Job: hold a touchscreen computer and two speakers behind the sloping face of a robot's head. 300 a year, hidden, dry.

Datum: screen centre, x across, y up the slope. All of these end on one plane, 25 mm behind the outer face:
- the computer's back, flat, 236 x 156 mm, 850 g, with M4 threads on a 75 mm square;
- four bosses of the head, 16 mm across, M4, at (±130, -68) and (±130, 60);
- the backs of two speakers, 56 mm across and 60 g each, at (±166, -35), with M3 threads 20 mm to either side of their centres.

Leads leave the computer straight backward at (±82, 20), and each speaker at its centre. The speakers' leads also start from the computer's back, at (±100, -35).

Users press the screen with up to 20 N. A foam gasket round the screen, 3 mm thick, is squeezed to 2 mm between the computer's front and the head's wall. The screen, its holder and the speakers should go into the head as one unit, from behind.

Because everything it holds ends on one plane, the bracket can be a flat sheet: 1.5 mm 5052-H32, laser cut with no folds and left bare, since nobody sees it. Screen and speakers are screwed to it on the bench, and four screws then fix the whole to the bosses.

The outline is 396 mm wide at the speakers and narrows above them to 280 mm at the top edge.

Two windows of 56 x 100 mm let the computer's leads out and save weight. A 16 mm hole behind each speaker passes its lead. Above and below each window, strips of 22 and 28 mm are left to carry the screen.

A press in an upper corner of the screen can put nearly all of the 20 N on one boss, and so on the 22 mm strip. But the computer's back presses on that strip as far out as x = 118, 12 mm from the boss. If the lower strip gives no help, that is 240 N mm on 22 x 1.5 mm of sheet, or 29 MPa, well below this alloy's yield of 193 MPa. Between the computer's screws and the boss the strip then bends so little that the corner sinks by about 0.2 mm. The gasket can follow 1 mm, so 1.5 mm of sheet is enough. The M4 holes have clearance, so the screen can be centred in its opening.

The part in build123d (millimetres):

```python
"""Screen bracket. Its front face, on which all that it holds ends, is at z = 0, 25 mm behind the head's outer face."""

from math import acos, sin, tan
from build123d import *

SHEET = 1.5
SIDES = (-1, 1)
CLEAR = {3: 3.4, 4: 4.5, 5: 5.5, 6: 6.6, 8: 9, 10: 11}
VESA = 75
SPEAKER_X = 166
SPEAKER_Y = -35
SPEAKER_SCREW_X = 20
BOSSES = [(x * 130, y) for x in SIDES for y in (-68, 60)]


def discs(points, d, plane=Plane.XY):
    with BuildSketch(plane) as sketch:
        with Locations(*points):
            Circle(d / 2)
    return sketch.sketch


def pads(points, w, h, r=0, plane=Plane.XY):
    with BuildSketch(plane) as sketch:
        with Locations(*points):
            RectangleRounded(w, h, r) if r else Rectangle(w, h)
    return sketch.sketch


def outline(corners, plane=Plane.XY):
    """A closed outline through corners (x, y), or (x, y, radius) where it is rounded."""
    runs = []
    for before, corner, after in zip(corners[-1:] + corners[:-1], corners, corners[1:] + corners[:1]):
        p, r = Vector(*corner[:2]), corner[2] if len(corner) > 2 else 0
        a, b = (Vector(*before[:2]) - p).normalized(), (Vector(*after[:2]) - p).normalized()
        half = acos(max(-1, min(1, a.dot(b)))) / 2
        runs.append((p + a * (r / tan(half)), p + (a + b).normalized() * (r / sin(half) - r), p + b * (r / tan(half))) if r else (p,))
    edges = []
    for run, following in zip(runs, runs[1:] + runs[:1]):
        if len(run) == 3:
            edges.append(Edge.make_three_point_arc(*run))
        if (run[-1] - following[0]).length > 1e-6:
            edges.append(Edge.make_line(run[-1], following[0]))
    face = Face(Wire(edges))
    return plane * (face if face.normal_at().Z > 0 else -face)


def mirrored(half):
    """The corners of a whole outline from those of its right half."""
    return half + [(-x, *rest) for x, *rest in reversed(half)]


VESA_HOLES = [(x * VESA / 2, y * VESA / 2) for x in SIDES for y in SIDES]
SPEAKER_SCREWS = [(x * SPEAKER_X + s * SPEAKER_SCREW_X, SPEAKER_Y) for x in SIDES for s in SIDES]

with BuildPart() as part:
    extrude(outline(mirrored([(198, -78, 20), (198, 0, 10), (140, 72, 10)])), -SHEET)
    extrude(discs(VESA_HOLES, CLEAR[4]), -SHEET, mode=Mode.SUBTRACT)
    extrude(discs(BOSSES, CLEAR[5]), -SHEET, mode=Mode.SUBTRACT)
    extrude(discs(SPEAKER_SCREWS, CLEAR[3]), -SHEET, mode=Mode.SUBTRACT)
    extrude(discs([(s * SPEAKER_X, SPEAKER_Y) for s in SIDES], 16), -SHEET, mode=Mode.SUBTRACT)
    extrude(pads([(s * 82, 0) for s in SIDES], 56, 100, 10), -SHEET, mode=Mode.SUBTRACT)

result = part.part
```
